- Cover for the servo motor that sticks out of a robot's elbow. It keeps release-agent mist and knocks off motor, plugs and leads.
- Datum: the elbow's flat seat, y = 0, with the motor's axis as centre.
- The motor is an octagon, 100 mm across flats, and ends at y = 92.
- Its power plug stands 63.5 mm from the axis, up and to the rear at 45°, and ends at y = 77. The 11 mm lead leaves outward and must turn back inside at a radius of at least 33 mm.
- The elbow has three M5 threads at (x, z) = (−86, 0), (0, −87) and (86, 0). A 3 mm rubber gasket, squeezed to 2.5, lies between.
- The seat is milled up to z = 84; above that the elbow stands proud of it. The elbow's side cover lies about 1 mm off the cup's upper front and overhangs the flange there.
- It comes off whenever the motor is changed, after the side cover. No load but handling.
- 100 a year.

Beyond the plug the lead needs 33 + 5.5 = 38.5 mm to turn. The inside of the cup therefore reaches 125.5 mm from the elbow's seat, which leaves about 48 mm.

The section is a rounded square, about 154 mm wide at mid-height, with its upper front corner cut off. It narrows outward, so the pattern draws. A356, sand-cast and painted, makes this shape without a press tool at 100 a year. It carries no load, so it stays as cast, with a 3.5 mm wall.

A flange round the mouth takes the three screws. Its underside is milled flat for the gasket. The screw seats are spot-faced, open to the rim, and leave 4 mm under each head. A 6 mm fin runs along the underside. Its sides stand about 46 mm deep in the mould, and without draft they would tear the sand as the pattern is drawn. They and the lower edge therefore slope by 1° each toward the outer end, where the fin is about 4.2 mm thick.

The model, in CadQuery:

```python
"""Motor cup. x points forward, y outward and z up; the elbow's seat, y = 0 in the brief, lies at y = 74 here."""

import math
import cadquery as cq

STOCK = 3

CUP_SEAT = 74
CUP_SCREWS = [(-86, 0), (0, -87), (86, 0)]
CUP_SCREW_CLEAR = 5.5
CUP_WALL, CUP_CREASE, CUP_FOOT = 3.5, 152, CUP_SEAT + 2.5
CUP_FLANGE = [(-93, -93, 92), (93, -93, 92), (93, 28, 20), (40, 82, 20), (-93, 82, 76)]
CUP_SCREW_SEAT, CUP_SEAT_STOCK = CUP_FOOT + 4, 1.5
CUP_SPOT_FACES = [(-97, 0), (4.5, -97), (97, 0)]  # under the screws, open to the rim; the lowest keeps off the fin


def across(level):
    """Workplane across the cup's axis, with local coordinates (x, z)."""
    return cq.Workplane("XZ", origin=(0, level, 0))


def outline(work, corners):
    """Draws a polygon with corners (u, v) or (u, v, radius)."""
    spots = [cq.Vector(*c[:2]) for c in corners]
    for k, corner in enumerate(corners):
        here, r = spots[k], corner[2] if len(corner) > 2 else 0
        back = (spots[k - 1] - here).normalized()
        ahead = (spots[(k + 1) % len(spots)] - here).normalized()
        half = back.getAngle(ahead) / 2
        start = here + back * (r / math.tan(half))
        work = work.lineTo(start.x, start.y) if k else work.moveTo(start.x, start.y)
        if r:
            middle = here + (back + ahead).normalized() * (r / math.sin(half) - r)
            end = here + ahead * (r / math.tan(half))
            work = work.threePointArc((middle.x, middle.y), (end.x, end.y))
    return work.close()


def cup_section(less, shrink, bevel=0):
    a, r = 77 - less - shrink, 56 - less - 0.6 * shrink
    return [
        (-a, bevel / 2 - a, r),
        (a - bevel, bevel / 2 - a, r),
        (a - bevel, 0.15 * a, 20 - less),
        (0.4 * a - bevel / 2, a, 20 - less),
        (-a, a, r),
    ]


def cup_body(less):
    sections = [
        (CUP_SEAT - less, cup_section(less, -3)),
        (CUP_CREASE, cup_section(less, 0)),
        (203 - less, cup_section(less, 3, 12)),
    ]
    wires = [outline(across(level), corners).val() for level, corners in sections]
    body = cq.Workplane(obj=cq.Solid.makeLoft(wires, True))
    return body.faces(">Y").edges().fillet(14 - less)


def motor_cup_casting():
    # its sides and lower edge have 1 degree of draft
    fin = (
        cq.Workplane("XY", origin=(0, 0, -100))
        .polyline([(-18, CUP_FOOT), (-12, CUP_FOOT), (-13, 134), (-17, 134)])
        .close()
        .extrude(40)
    )
    fin_side = [(CUP_FOOT + 1, -70), (CUP_FOOT + 1, -96, 2), (110, -95.4, 4), (136, -70)]
    fin = fin.intersect(outline(cq.Workplane("YZ", origin=(-20, 0, 0)), fin_side).extrude(10))

    flange = outline(across(CUP_SEAT), CUP_FLANGE).extrude(-(CUP_SCREW_SEAT + CUP_SEAT_STOCK - CUP_SEAT))
    return (
        cup_body(0)
        .union(flange)
        .union(fin)  # along the underside
        .cut(cup_body(CUP_WALL))
    )


foot_face = across(CUP_FOOT).circle(210 / 2).extrude(STOCK + 0.5)
screw_holes = across(CUP_FOOT).pushPoints(CUP_SCREWS).circle(CUP_SCREW_CLEAR / 2).extrude(-6)
spot_faces = across(CUP_SCREW_SEAT).pushPoints(CUP_SPOT_FACES).circle(32 / 2).extrude(-(CUP_SEAT_STOCK + 0.5))

result = motor_cup_casting().cut(foot_face).cut(screw_holes).cut(spot_faces)
```
